A line of light runs round the robot below its roof. You have the long white piece on each flank.

Take x from the robot's middle, y toward the rear, z from the top of the rim plate it stands on. The body's skin at this level is an arc of about 5,983 mm radius, 244.8 mm out at y = 21; the piece should look flush with it. Yellow corner pieces end at y = -224 and y = 254. An LED tape shines outward from x = 229, between y = -55 and 145. Over the front end, the roof's skirt comes down to z = 11, with a 1.5 mm foam seal beneath it that should be squeezed by a third.

It is bedded in sealant, carries no load, and lives in sun and rain. 400 a year, left and right.

The height comes from the roof seal: 11 mm of room less 1 mm of squeezed foam leaves 10 mm. That is a stock thickness of diffusing acrylic, so I laser cut the plan shape from sheet, and the curve costs nothing extra. Stock sheet isn't exact, though: at 10 mm, extruded sheet may be 0.5 mm over or under and cast sheet 1.4 mm, and the foam has only 0.5 mm of squeeze. So I take a sheet that measures 9.5 to 9.8 mm, and set each strip in its sealant with its top at z = 10.

The outer edge follows the body's arc, about 0.3 mm inside the skin. The strip is 8 mm wide, which puts its inner edge 236.5 mm from the robot's middle at y = 21, and leaves room for an LED tape along it. It is 477 mm long and leaves 0.4 mm to each corner piece.

Its top and bottom are alike, so the left strip turned over is the right one.

The width comes from the tape. One only 200 mm long leaves the front 169 mm and the rear 109 mm of the strip with no LED behind them. Acrylic spreads light a few centimetres at most, so most of that would stay dark, and the line of light would be broken on each flank. So I ask the tape's designer for one 450 mm long and 4 mm thick in place of the short one, laid along the strip's inner edge from y = -210 to 240. That leaves 14 mm at each end, which the acrylic can light, and where the tape's lead can get past the corner piece. A strip 12 mm wide would leave no room for it: at y = -149 a gutter wall on the rim plate reaches out to x = 229.5, and the strip's inner edge would be at 230.1. With the strip 8 mm wide, the tape fills the gap between the two to within 0.6 mm. It must be bedded in sealant there, against strip, rim plate and wall, or the gutter's water gets past. At the same brightness the long tape draws 2.25 times the current of the short one, and its supply must allow for that.

The part in build123d (millimetres):

```python
"""Side light strip, the left one. Here z is from the ground: the rim plate's top is at z = 649."""

import math
from build123d import *

HALF_WIDTH, FRONT_Y, REAR_Y = 262, -351, 355
SIDE_CROWN_R, END_CROWN_R, CORNER_R = 6000, 2000, 60
FRONT_SEAM = -219
REAR_SEAM = 261
SIDE_MID = (FRONT_SEAM + REAR_SEAM) / 2
BAND_TOP = 649
STRIP_H, STRIP_W, STRIP_INSET = 10, 8, 17.5  # the width leaves room for a 4 mm LED tape along the inner edge
STRIP_SIDE_Y = (-224, 254)
UP = (0, 0, 1)


def outline(corners, plane=Plane.XY):
    """A face through corners (u, v) or (u, v, radius); a negative radius is a chamfer."""
    points, runs = [Vector(c[0], c[1]) for c in corners], []
    for k, corner in enumerate(corners):
        here, r = points[k], corner[2] if len(corner) > 2 else 0
        a, b = (points[k - 1] - here).normalized(), (points[(k + 1) % len(points)] - here).normalized()
        half = math.acos(max(-1, min(1, a.dot(b)))) / 2
        if r > 0:
            runs.append([here + a * (r / math.tan(half)), here + (a + b).normalized() * (r / math.sin(half) - r), here + b * (r / math.tan(half))])
        else:
            runs.append([here - a * r, here - b * r] if r else [here])
    edges = []
    for run, following in zip(runs, runs[1:] + runs[:1]):
        if len(run) > 1:
            edges.append(Edge.make_three_point_arc(*run) if len(run) == 3 else Edge.make_line(*run))
        if (following[0] - run[-1]).length > 1e-6:
            edges.append(Edge.make_line(run[-1], following[0]))
    return plane * Face(Wire(edges))


def panel(u0, u1, v0, v1, r=0, plane=Plane.XY):
    return outline([(u0, v0, r), (u1, v0, r), (u1, v1, r), (u0, v1, r)], plane)


def at_z(z):
    return Plane.XY.offset(z)


def corner_centre(end):
    """Centre of a corner arc of the plan; end is -1 in front and 1 behind."""
    x, y = 0, FRONT_Y if end < 0 else REAR_Y
    crown = y - end * END_CROWN_R
    for _ in range(20):
        x = HALF_WIDTH - SIDE_CROWN_R + math.sqrt((SIDE_CROWN_R - CORNER_R) ** 2 - (y - SIDE_MID) ** 2)
        y = crown + end * math.sqrt((END_CROWN_R - CORNER_R) ** 2 - x * x)
    return Vector(x, y), Vector(0, crown)


def plan(inset, z=0, shift=0):
    """The body's outline of eight arcs, inset all round, at height z."""
    flip, ends = lambda p: Vector(-p.X, p.Y), []
    for end, apex in ((-1, FRONT_Y + inset), (1, REAR_Y - inset)):
        centre, crown = corner_centre(end)
        out, side = (centre - crown).normalized(), (centre - Vector(HALF_WIDTH - SIDE_CROWN_R, SIDE_MID)).normalized()
        ends.append([Vector(0, apex), *(centre + way * (CORNER_R - inset) for way in (out, (out + side).normalized(), side))])
    (f, f0, f1, f2), (r, r0, r1, r2), flank = *ends, Vector(HALF_WIDTH - inset, SIDE_MID)
    right = [(f0, f1, f2), (f2, flank, r2), (r2, r1, r0)]
    arcs = [(flip(f0), f, f0), *right, (r0, r, flip(r0)), *([flip(p) for p in arc[::-1]] for arc in right[::-1])]
    return Pos(0, shift, z) * Face(Wire([Edge.make_three_point_arc(*arc) for arc in arcs]))


x0 = 200
x1 = 300
y0 = STRIP_SIDE_Y[0] + 0.4
y1 = STRIP_SIDE_Y[1] - 0.4

with BuildPart() as strip:
    extrude((plan(STRIP_INSET, BAND_TOP) - plan(STRIP_INSET + STRIP_W, BAND_TOP)) & panel(x0, x1, y0, y1, 0, at_z(BAND_TOP)), STRIP_H, dir=UP)

result = strip.part
```
